In a painting robot's forearm, a long shaft must drive a pinion without pushing on its bearings when the aluminium arm grows with heat. This part is the shaft's front end.

- Datum: the front of the pinion's male spline. Teeth from 0 to 20 mm back: involute, module 0.5, 30 teeth, 25 degrees, 16 mm over the tips. Each is cut 0.02 mm thinner than half the pitch, which gives the sliding fit.
- A 17 mm shoulder ends 8 mm in front of the teeth.
- The shaft's tube, mild steel, 20 mm outside with a 2 mm wall, ends 26.5 mm behind the datum. It is joined for good.
- Movement: 0.2 mm from heat, plus building tolerances.
- Peak torque 50 N m, both ways.
- It turns inside a 31 mm hole.
- The fitter pushes three of these joints together at once, unseen.
- 1,200 pieces a year.

The joint has to slide along its axis under torque, so the bore is splined and nothing locks it. S355 bar welds to the mild steel tube. The part is turned 26 mm across, which leaves 2.5 mm all round in the hole, and the spline is broached.

The splined bore is 30 mm long. It starts 3.5 mm ahead of the male teeth, which leaves 4.5 mm to the shoulder, and 6.5 mm stay free behind them. The lead-in takes the first 3 mm, so full teeth begin 0.5 mm ahead of the male ones. That covers 0.2 mm of growth, and loose building lengths cost little: a sleeve that sits 1 mm too far back loses 0.5 mm of its 20 mm of contact.

At peak the flanks carry 50 / 0.0075 = 6.7 kN on 30 teeth of 0.9 x 20 mm, about 12 MPa if they share it. Greased soft steel bears that. A 3 mm lead-in at the mouth helps the teeth find their way when three joints close at once. Behind the spline, a 25 mm socket centres the tube for its weld.

The model, in CadQuery:

```python
"""Spline sleeve. z = 0 is its mouth, 3.5 mm ahead of the brief's datum, and z runs back toward the tube."""

import math
import cadquery as cq

PLAY = 0.02
SHAFT_D = 20
COUPLING_D = 26
COUPLING_L = 55
COUPLING_SOCKET = 25
SPLINE = dict(module=0.5, teeth=30, pressure=25, radii=(7.1, 8.15))  # involute, 16 over the tips, a sliding fit


def polar(r, angle):
    return (r * math.cos(math.radians(angle)), r * math.sin(math.radians(angle)))


def tooth_angle(module, teeth, r, pressure):
    """Half the angle, in radians, that an involute tooth fills at radius r."""
    pitch, pressure = module * teeth / 2, math.radians(pressure)
    roll = math.acos(min(pitch * math.cos(pressure) / r, 1))
    thickness = math.pi * module / 2
    return thickness / (2 * pitch) + math.tan(pressure) - pressure - math.tan(roll) + roll


def spur_teeth(module, teeth, pressure, radii):
    """A spur gear's outline with a tooth on +x. radii: root and tip."""
    root, tip = radii
    middle = (3 * root + 2 * tip) / 5
    at_root, at_middle, at_tip = [math.degrees(tooth_angle(module, teeth, r, pressure)) for r in (root, middle, tip)]
    step = 360 / teeth
    outline = cq.Workplane("XY").moveTo(*polar(root, -at_root))
    for k in range(teeth):
        a = k * step
        outline = (
            outline
            .threePointArc(polar(middle, a - at_middle), polar(tip, a - at_tip))
            .threePointArc(polar(tip, a), polar(tip, a + at_tip))
            .threePointArc(polar(middle, a + at_middle), polar(root, a + at_root))
        )
        if k < teeth - 1:
            outline = outline.lineTo(*polar(root, a + step - at_root))
    return outline.close()


def coupling(r, lead):
    """The turned half section, as (r, z), with its chamfers as points."""
    outer, socket = COUPLING_D / 2, SHAFT_D / 2 + PLAY
    floor = COUPLING_L - COUPLING_SOCKET
    return [
        (r, lead), (r + lead, 0),
        (outer - 1, 0), (outer, 1),
        (outer, COUPLING_L - 0.5), (outer - 0.5, COUPLING_L),
        (socket + 0.5, COUPLING_L), (socket, COUPLING_L - 0.5),
        (socket, floor), (r, floor),
    ]


SPLINE_SLEEVE = coupling(SPLINE["radii"][0], 3)

sleeve = (
    cq.Workplane("XZ")
    .polyline(SPLINE_SLEEVE)
    .close()
    .revolve(360, (0, 0), (0, 1))
    .cut(spur_teeth(**SPLINE).extrude(COUPLING_L))
)

result = sleeve
```
